Between each two neighbours in a row of six plug-in modules stands one of these partitions, five to a housing and 1,000,000 a year; it may take only 0.25 mm of width and must tie the housing together and to its circuit board. From the mouth and the board's top, it meets a floor (upper face 0.5 mm up, ending 30.2 back), a roof (lower face 9.45 up) and a rear cover (inner face 48.55 back), all of 0.25 mm sheet that may be pierced. A 0.08 mm spring strip on the first 9.6 mm of the roof must be located by it, and another lies under the floor there; the board takes plated 1.05 mm holes from 12 mm back, gaps to it behind the floor should be about 3 mm at most, and a 90 N pull on a module comes in through the floor. Right above the partition, centred 46.6 back, a 1.4 mm long barb of the rear cover snaps down into a slot in the roof, and the partition's upper edge must stay clear of it.

A flat blank of 0.25 mm nickel silver fills the width allowed and costs least at a million a year: the die only pierces and cuts. All bending waits until assembly, when seven tabs, 1.5 mm wide, are folded over outside the sheets: three on the roof, two under the floor and two behind the rear cover.

Near the mouth folded tabs would lift the spring strips, so a 3 mm tenon above and below steadies the front edge and stops 0.05 mm short of each sheet's outer face. A key 8.4 mm back stands 0.45 mm up, through the 0.25 mm roof and the 0.08 mm strip, which it locates; its end can be welded.

Six press-fit pins, 1.3 mm over the eye for the 1.05 mm holes, carry pull and earth current into the board. Behind the floor they are 5 mm apart with 2 mm shoulders, which leaves gaps of 3 mm.

CAD program (CadQuery, mm):

```python
"""Divider."""

import cadquery as cq

PORT_H = 8.95
LENGTH = 48.8
T, BEND_R, CORNER = 0.25, 0.2, 0.15  # sheet, inside radius of its bends, radius of punched corners
PLAY = 0.05
STANDOFF = 0.25  # underside of the floor
FLOOR = STANDOFF + T
CEILING = FLOOR + PORT_H
ROOF = CEILING + T
MID = (FLOOR + CEILING) / 2
BACK = LENGTH - T  # inner face of the rear cover
PIN_L, PIN_PITCH, SHOULDER_W, EYE_Z = 2.5, 10, 2, -1.05
PIN_FLANK = [(0.35, 0, CORNER), (0.8, EYE_Z, 1.6), (0.15, -PIN_L, CORNER)]
EYE = [(0, 0.3, 0.1), (-0.48, EYE_Z, 1.3), (0, -2.2, 0.1), (0.48, EYE_Z, 1.3)]  # open up to the shoulder, between beams of 0.27
WALL_PINS = [17.3 + i * PIN_PITCH for i in range(4)]
DIVIDER_PINS = sorted([x - PIN_PITCH / 2 for x in WALL_PINS] + WALL_PINS[2:])
TAB_W, TAB_REACH, ROOF_TABS = 1.5, 1.1, (17.3, 26.3, 35.3)
KEY_X, KEY_L = 8.4, 0.45  # through the roof and the upper spring
TENON_X, TENON_L = 3, 3  # in roof and floor under the springs, to hold the front edge
FLOOR_TABS, REAR_TABS = ROOF_TABS[:2], (MID - 2.25, MID + 2.25)
BARB_X = 46.6
BARB_L = 1.4


def outline(corners):
    """A sketch through corners (u, v) or (u, v, radius)."""
    face = cq.Face.makeFromWires(cq.Wire.makePolygon([cq.Vector(*c[:2]) for c in corners], close=True))
    for radius in sorted({c[2] for c in corners if c[2:]}):
        spots = [cq.Vector(*c[:2]) for c in corners if c[2:] == (radius,)]
        face = face.fillet2D(radius, [v for v in face.Vertices() if any((v.Center() - s).Length < 1e-6 for s in spots)])
    return cq.Sketch().face(face.outerWire())


def tab(at, width, root, tip, *radius):
    """The corners of a tab or notch on an edge that runs along +u."""
    return [(at - width / 2, root), (at - width / 2, tip, *radius), (at + width / 2, tip, *radius), (at + width / 2, root)]


def pin(at, edge):
    """The corners of a press-fit pin and its shoulder, under an edge at that height."""
    flank = [(SHOULDER_W / 2, edge), (SHOULDER_W / 2, 0, CORNER), *PIN_FLANK]
    return [(at - u, *rest) for u, *rest in flank] + [(at + u, *rest) for u, *rest in flank[::-1]]


# out through the sheet, and over it
TAB_SECTION = [
    (0, -T / 2),
    (2 * T, -T / 2, BEND_R + T),
    (2 * T, TAB_REACH),
    (T, TAB_REACH),
    (T, T / 2, BEND_R),
    (0, T / 2),
]


def divider_outline():
    """The corners of a divider, without its tabs."""
    lower = [pin(x, FLOOR) for x in DIVIDER_PINS]
    upper = [tab(BARB_X, BARB_L + 2 * T, CEILING, CEILING - T)]
    lower += [tab(TENON_X, TENON_L, FLOOR, STANDOFF + PLAY, CORNER)]
    upper += [tab(TENON_X, TENON_L, CEILING, ROOF - PLAY, CORNER), tab(KEY_X, TAB_W, CEILING, CEILING + KEY_L, CORNER)]
    return [(0, FLOOR), *sum(sorted(lower), []), (BACK, FLOOR), (BACK, CEILING), *sum(sorted(upper), [])[::-1], (0, CEILING)]


def make_divider_blank():
    sheet = cq.Workplane("XZ", origin=(0, T / 2, 0))
    eyes = sheet.pushPoints([(x, 0) for x in DIVIDER_PINS]).placeSketch(outline(EYE)).extrude(T)
    return sheet.placeSketch(outline(divider_outline())).extrude(T).cut(eyes)


fold = cq.Workplane("XY", origin=(0, 0, -TAB_W / 2)).placeSketch(outline(TAB_SECTION)).extrude(TAB_W)
up = fold.rotate((0, 0, 0), (0, 1, 0), -90)
down = fold.rotate((0, 0, 0), (0, 1, 0), 90)

divider = make_divider_blank()
for x in ROOF_TABS:
    divider = divider.union(up.translate((x, 0, CEILING)))
for x in FLOOR_TABS:
    divider = divider.union(down.translate((x, 0, FLOOR)))
for z in REAR_TABS:
    divider = divider.union(fold.translate((BACK, 0, z)))

result = divider
```
